This part holds the free end of a ball screw on a small linear stage and stops the table if it overruns. Measure from its outer face, the top of the base and the centreline of the guide rail. The screw's axis is 27 mm up, and its bearing, 13 mm across, lies 3 to 8 mm in and must be free to slide lengthwise. The rail, 15 mm wide and 10 mm high, runs underneath to the outer face, and one flank of it sets the part's sideways position. The base is 42 mm wide and has two 4.5 mm holes, 12 mm either side of centre and 5 mm in, for screws that reach 5.9 mm above it. The table normally comes to 11.5 mm from the outer face; in an overrun it pushes outward with 330 N at screw height. Clean indoor use; 2,000 a year.

The bearing bore has to be true to the rail, so the bore and the notch that sits over the rail are milled in one set-up, from 6061 flat bar. The notch is 15.1 x 10.2 mm: one flank is pushed against the rail, and the top stays 0.2 mm clear so that the feet rest on the base. Round reliefs clear its upper corners.

The block is 10 mm thick, which leaves 1.5 mm to the table. An overrun bends the two feet, each 13.45 mm wide, with 330 × 27 = 8,900 N mm. Their section modulus is 2 × 13.45 × 10² / 6 = 448 mm³, so the stress is 20 MPa, low for this alloy.

The 13 mm H7 bore goes right through with a lead-in at both ends, so the bearing can float. A boss 20 mm across leaves 3.5 mm of wall round it, and the shoulders drop to 21 mm. Two M4 threads, 7 mm deep, take the screws from below.

The part in CadQuery (millimetres):

```python
"""End block."""

import math
import cadquery as cq

EDGE, HOLE_EDGE = 0.3, 0.2  # chamfers on milled edges and on the mouths of screw holes
PITCH = {1.6: 0.35, 2: 0.4, 2.5: 0.45, 3: 0.5, 4: 0.7}  # coarse threads
TAP_RUN_OUT = 3  # pitches of drilled hole under a blind thread
DRILL_POINT = 140
WIDTH = 42
FOOT_SPAN = 24
FOOT_THREAD = 7
AXIS_H = 27  # screw above the rail seat
RAIL_W = 15
RAIL_H = 10
NOTCH_W, NOTCH_H, RELIEF_D = RAIL_W + 0.1, RAIL_H + 0.2, 3.3
BLOCK_T, BOSS_D, SHOULDER_H, SHOULDER_R = 10, 20, 21, 5
JOURNAL_D = 6
TIP_BEARING = (JOURNAL_D, 13, 5, 8.2)  # 686


def lean(height, draft):
    return height * math.tan(math.radians(draft))


def drill_depth(size, thread):
    return thread + TAP_RUN_OUT * PITCH[size]


def turned(*profile):
    """A solid of revolution about z from (diameter, z) corners."""
    return (
        cq.Workplane("XZ")
        .polyline([(d / 2, z) for d, z in profile])
        .close()
        .revolve(360, (0, 0, 0), (0, 1, 0))
    )


def tapped(size, thread):
    """A blind tapped hole, running down from z = 0."""
    core, depth = size - PITCH[size], drill_depth(size, thread)
    return turned((0, 0), (size + 2 * HOLE_EDGE, 0), (size, -HOLE_EDGE), (size, -thread),
                  (core, -thread), (core, -depth), (0, -depth - lean(core / 2, 90 - DRILL_POINT / 2)))


RELIEFS = [(side * RAIL_W / 2, RAIL_H) for side in (-1, 1)]


def upright(blank, thickness):
    """The block before it is bored: y is up from the foot, the outer face is on z = 0 and the table lies toward -z; with the rail's notch and two M4."""
    half, mouth = NOTCH_W / 2, NOTCH_W / 2 + EDGE
    notch = (
        cq.Workplane("XY")
        .polyline([(-mouth, 0), (mouth, 0), (half, EDGE), (half, NOTCH_H), (-half, NOTCH_H), (-half, EDGE)])
        .close()
        .extrude(-thickness)
    )
    reliefs = cq.Workplane("XY").pushPoints(RELIEFS).circle(RELIEF_D / 2).extrude(-thickness)
    lead_in = (  # for the rail's end
        cq.Workplane("XZ")
        .polyline([(-mouth, -thickness), (mouth, -thickness), (half, EDGE - thickness), (-half, EDGE - thickness)])
        .close()
        .extrude(-RAIL_H)
    )
    blank = blank.faces("|Z").edges().chamfer(EDGE).cut(notch).cut(reliefs).cut(lead_in)
    screw_hole = tapped(4, FOOT_THREAD).rotate((0, 0, 0), (1, 0, 0), 90)
    for side in (-1, 1):
        blank = blank.cut(screw_hole.translate((side * FOOT_SPAN / 2, 0, -thickness / 2)))
    return blank


def through_bore(d, thickness):
    """A bore down from z = 0 with a lead-in at both ends."""
    mouth = d + 2 * EDGE
    return turned((0, 0), (mouth, 0), (d, -EDGE), (d, EDGE - thickness), (mouth, -thickness), (0, -thickness))


def end_block_blank():
    return (
        cq.Workplane("XY")
        .moveTo(-WIDTH / 2, 0)
        .lineTo(WIDTH / 2, 0)
        .lineTo(WIDTH / 2, SHOULDER_H)
        .lineTo(BOSS_D / 2, SHOULDER_H)
        .lineTo(BOSS_D / 2, AXIS_H)
        .threePointArc((0, AXIS_H + BOSS_D / 2), (-BOSS_D / 2, AXIS_H))
        .lineTo(-BOSS_D / 2, SHOULDER_H)
        .lineTo(-WIDTH / 2, SHOULDER_H)
        .close()
        .extrude(-BLOCK_T)
        .edges("|Z")
        .filter(lambda e: abs(e.Center().y - SHOULDER_H) < 0.01)
        .fillet(SHOULDER_R)
    )


block = upright(end_block_blank(), BLOCK_T).cut(
    through_bore(TIP_BEARING[1], BLOCK_T).translate((0, AXIS_H, 0))  # H7; the 686 bearing floats in it
)

result = block
```
